The drone's power box sits right under the battery's plug and is hosed down daily. Its lid needs a seal.

Datum: the middle of the box's rear edge, X forward. The lid covers X 0.3 to 68 and Y ±85. The lid is 2.5 mm thick, of glass-filled nylon. The box's rim is 2.8 mm wide, but 2.1 mm at the rear. In both side walls, from X 12 to 57, the rim is replaced by a rubber block round the leads, level with the rest. Four screws of 3.5 mm go through lid and seal into posts at (6, ±79) and (62, ±79). Nothing but the seal sets the lid's height.

The battery's socket stands up through the lid. It is 20 x 60 mm with 3 mm corners, centred at (23, 0), and water must not run down beside it. The lid comes off for repairs. Quantity: 2,000 a year.

There are two leaks to stop, round the rim and round the socket. One full sheet under the whole lid can stop both. A narrow ring would sag where it crosses the soft rubber blocks in the side walls, and the socket would need a second seal.

I use soft closed-cell EPDM foam, 2 mm thick, which stands weather and water. Solid rubber is far too stiff for this lid, and would leak between the screws. Squeezed by 0.4 mm, it pushes up with about 1 MPa, which is some 700 N along the front and rear rims together, 158 mm each between the screws; less than 10 N there bows the lid by 0.4 mm.

As nothing else stops the lid, foam alone would let it sink unevenly. So a stainless steel spacer of 4 x 7 x 1.4 mm goes round each screw, and stops the lid at 0.6 mm of squeeze. The foam doesn't close on the screws, which stand inside the rim, so each gets a rubber-faced sealing washer, 7 mm across, under its head. The sheet has a self-adhesive back and is stuck under the lid: if it lay loose, water from the gap round the socket could creep over it to the screw holes.

The lid needs a rib 1.6 mm thick and 12 mm high along its front and rear edges, which I have asked of its designer: the foam's push of some 30 N then bows it by only 0.13 mm.

The sizes:

The opening for the socket is 18 x 58 mm, 1 mm smaller all round, so the sheet grips it like a collar. For solid rubber 0.3 mm would do, but foam grips more weakly. The screw holes are 7 mm, snug on the spacers. The outline is the lid's own, except that the rear corners are square. A steel-rule die cuts all this in one stroke.

CAD program (build123d, mm):

```python
"""Lid gasket. Lies under the whole lid and grips the battery socket.

The brief's datum, the middle of the box's rear edge, is at X -263 here; Z 0 is the gasket's underside.
"""

import math
from build123d import *

CROSS_X = 293
CROSS_W = 30
BOX_HALF = 85
BOX_FRONT = -195
BOX_BACK = CROSS_W - CROSS_X
LID_BOLTS = [(x, y) for x in (-257, -201) for y in (-79, 79)]
GASKET = 2  # soft closed-cell foam; spacers at the screws stop the lid at 1.4
SOCKET_X = -240
CUT = Mode.SUBTRACT


def tan(degrees):
    return math.tan(math.radians(degrees))


def rect(x0, x1, y0, y1, r=0):
    return [(x0, y0, r), (x1, y0, r), (x1, y1, r), (x0, y1, r)]


def outline(points, inset=0):
    """A face through corners (x, y) or (x, y, radius), drawn in by inset."""
    if sum(a[0] * b[1] - b[0] * a[1] for a, b in zip(points, [*points[1:], points[0]])) < 0:
        points = points[::-1]
    corners, edges, ends = [Vector(p[0], p[1]) for p in points], [], []
    for k, corner in enumerate(corners):
        come, go = (corner - corners[k - 1]).normalized(), (corners[(k + 1) % len(corners)] - corner).normalized()
        turn = math.atan2(come.cross(go).Z, come.dot(go))
        corner += Vector(0, 0, 1).cross(come + go).normalized() * (inset / math.cos(turn / 2))
        r = points[k][2] if len(points[k]) > 2 else 0
        r = r and max(r - math.copysign(1, turn) * inset, 0.8)
        reach = r * abs(math.tan(turn / 2))
        ends.append((corner - come * reach, corner + go * reach, come))
    for (_, last, _), (first, second, way) in zip([ends[-1], *ends], ends):
        if (first - last).length > 1e-5:
            edges.append(Edge.make_line(last, first))
        if (second - first).length > 1e-5:
            edges.append(Edge.make_tangent_arc(first, way, second))
    return Face(Wire(edges))


def prism(points, start, end, draft=0, on=Plane.XY, inset=0):
    """An outline extruded from start to end along a plane's normal; draft narrows it toward the end."""
    way = 1 if end > start else -1
    face, run = outline([(p[0], way * p[1], *p[2:]) for p in points], inset), Vector(0, 0, abs(end - start))
    solid = Solid.extrude_taper(face, run, draft) if draft else Solid.extrude(face, run)
    return on.location * Pos(0, 0, start) * Rot(90 - 90 * way, 0, 0) * solid


def cone(x, y, d, start, end, draft=0, on=Plane.XY):
    base = Plane(on.from_local_coords((x, y, start)), x_dir=on.x_dir, z_dir=on.z_dir * (end - start))
    height = abs(end - start)
    return Solid.make_cone(d / 2, d / 2 - height * tan(draft), height, base) if draft else Solid.make_cylinder(d / 2, height, base)


def pad(points, start, end, draft=0, on=Plane.XY, inset=0, mode=Mode.ADD):
    add(prism(points, start, end, draft, on, inset), mode=mode)


def bosses(places, d, start, end, draft=0, on=Plane.XY, mode=Mode.ADD):
    add([cone(x, y, d, start, end, draft, on) for x, y in places], mode=mode)


SOCKET_PLAN = rect(SOCKET_X - 10, SOCKET_X + 10, -30, 30, 3)
LID_PLAN = rect(BOX_BACK + 0.3, BOX_FRONT, -BOX_HALF, BOX_HALF, 5)

with BuildPart() as gasket:
    pad([(x, y) if x < SOCKET_X else (x, y, r) for x, y, r in LID_PLAN], 0, GASKET)
    pad(SOCKET_PLAN, 0, GASKET, inset=1, mode=CUT)
    bosses(LID_BOLTS, 7, 0, GASKET, mode=CUT)  # for the spacers

result = gasket.part
```
